Between a robot's steel deck and the hood that covers its electronics lies a white plinth. It is fitted before the hood, when the column already stands on the deck; this is its front half. 100 a year.

Datum: top of the deck, middle of the base, front at -y. The deck is 400 × 612 mm with R50 corners. The column is 218 mm wide, from y = -166 to -10, with R19 corners. On each side of it three M4 screw heads stand out 2.2 mm, at y = -135, -75 and -38 and z = 7.5. The rear half begins at y = -9.8.

The hood's feet stand at z = 16. Their M4 screws pass down into the deck at (±152, -115), (±152, -40) and (±108, -178). From y = -150 back, the hood hides everything within x = ±150 beside the column, and an apron 192 mm wide hides the column's front from y = -190.

It is seen from above and from the side. People may rest a foot on it, and the screws clamp it firmly.

The feet need firm ground 16 mm above the deck, so I make the plinth a solid plate of that thickness. It is white ABS sheet, cut to shape: it needs no mould and no paint, and a foot or a tight screw can't dent it in as it could a hollow tray.

Its outer edge follows the deck. Since the column is already in place, the plate is a U that is open to the rear and slides in from the front. Round the column's front corners, where the joint stays in view, it leaves about 1 mm. Further back the opening widens to 236 mm, which clears the screw heads on the column's sides, eases fitting and saves material under the hood.

Each leg is still 82 mm wide, so the feet at x = ±152 stand fully on it. Six 4.5 mm holes pass the M4 screws. These clamp hood, plinth and deck together, and the plinth needs no screws of its own.

CAD program (build123d, mm):

```python
"""Front plinth."""

from build123d import *

CLEAR = {2: 2.4, 2.5: 2.9, 3: 3.4, 4: 4.5, 5: 5.5, 6: 6.6, 8: 9}  # ISO 273
COLUMN_W = 218
COLUMN_FRONT = -166
COLUMN_BACK = -10
COLUMN_R = 19
BASE_W = 400
BASE_L = 612
BASE_R = 50
PLINTH_T = 16
HATCH, HATCH_Y = 150, 135
WALL_X = 141
WALL_SCREWS = (142, 275)
APRON_FOOT = (108, -178)
HOOD_FEET = ((152, -115), (152, -40), (152, 25), (152, 185))
UP = (0, 0, 1)
DOWN = (0, 0, -1)
BACK = (0, 1, 0)
CUT = Mode.SUBTRACT


def at(x, y, z, out=UP):
    """A place on a face, with z pointing out of it."""
    return Location(Plane((x, y, z), z_dir=out))


def on_face(points, z, out=UP):
    return [at(x, y, z, out) for x, y in points]


def both_sides(points):
    return [(s * x, *rest) for x, *rest in points for s in (1, -1)]


def outline(points, plane=Plane.XY, cut=fillet):
    """A sketch through corners (u, v) or (u, v, radius)."""
    with BuildSketch(plane) as sketch:
        with BuildLine():
            Polyline(*[p[:2] for p in points], close=True)
        make_face()
        for u, v, size in (p for p in points if len(p) == 3):
            cut(sketch.vertices().sort_by_distance((u, v, 0))[0], size)
    return sketch.sketch


def symmetric(points):
    """The corners of a right half, and their mirror images."""
    return [*points, *[(-u, *rest) for u, *rest in reversed(points) if u]]


def half_section(profile):
    """The sketch of a turned piece, from corners (diameter, z) or (diameter, z, chamfer)."""
    return outline([(d / 2, *rest) for d, *rest in profile], Plane.XZ, chamfer)


def rounded(width, height, radius=0, plane=Plane.XY, centre=(0, 0)):
    """The sketch of a rectangle; with the full radius, of a slot."""
    with BuildSketch(plane) as sketch, Locations(centre):
        if 2 * radius == min(width, height):
            SlotOverall(max(width, height), 2 * radius, rotation=90 * (height > width))
        elif radius:
            RectangleRounded(width, height, radius)
        else:
            Rectangle(width, height)
    return sketch.sketch


def facing(y):
    """The plane at y with axes x and z; it extrudes toward the front."""
    return Plane.XZ.offset(-y)


def bore(places, profile):
    """Cuts a round hole of steps (diameter, depth) at each place."""
    with BuildPart(mode=Mode.PRIVATE) as tool:
        revolve(half_section(list(dict.fromkeys([(0, -profile[0][1]), *[(d, -z) for d, z in profile], (0, -profile[-1][1])]))), Axis.Z)
    add([place * tool.part.solid() for place in places], mode=CUT)


def drilled(places, d, depth):
    bore(places, [(d, 0), (d, depth)])


def column_section(inset=0, plane=Plane.XY):
    return rounded(COLUMN_W - 2 * inset, COLUMN_BACK - COLUMN_FRONT - 2 * inset, COLUMN_R - inset, plane, (0, (COLUMN_FRONT + COLUMN_BACK) / 2))


WALL_HOLES = both_sides([(WALL_X, y) for y in WALL_SCREWS])
TAB_REACH = 22
REAR_TABS = [*[(s * BASE_W / 2, y, (s, 0, 0)) for s in (1, -1) for y in (15, 225)], *[(x, BASE_L / 2, BACK) for x in (-70, 70)]]


def tab_screws(tabs):
    return [(x - out[0] * (TAB_REACH - 8), y - out[1] * (TAB_REACH - 8)) for x, y, out in tabs]


def plinth():
    """A plate over the deck, open under the hood."""
    with BuildPart() as tray:
        extrude(rounded(BASE_W, BASE_L, BASE_R), PLINTH_T)
        extrude(outline(symmetric([(98, COLUMN_FRONT - 2, 8), (98, -150, 6), (118, -143, 8), (118, HATCH_Y + HATCH / 2 + 2, 10)])), PLINTH_T, UP, mode=CUT)
        extrude(column_section(-1), PLINTH_T, mode=CUT)
        drilled(on_face(both_sides((*HOOD_FEET, APRON_FOOT)), PLINTH_T), CLEAR[4], PLINTH_T)
        drilled(on_face(WALL_HOLES, 0, DOWN), 16, 6)
        drilled(on_face(tab_screws(REAR_TABS), PLINTH_T), 9, PLINTH_T)  # over screws in the deck, all in the rear half
    return tray.part


with BuildPart() as half:
    add(plinth())
    split(bisect_by=facing(COLUMN_BACK - 0.2), keep=Keep.TOP)

result = half.part
```
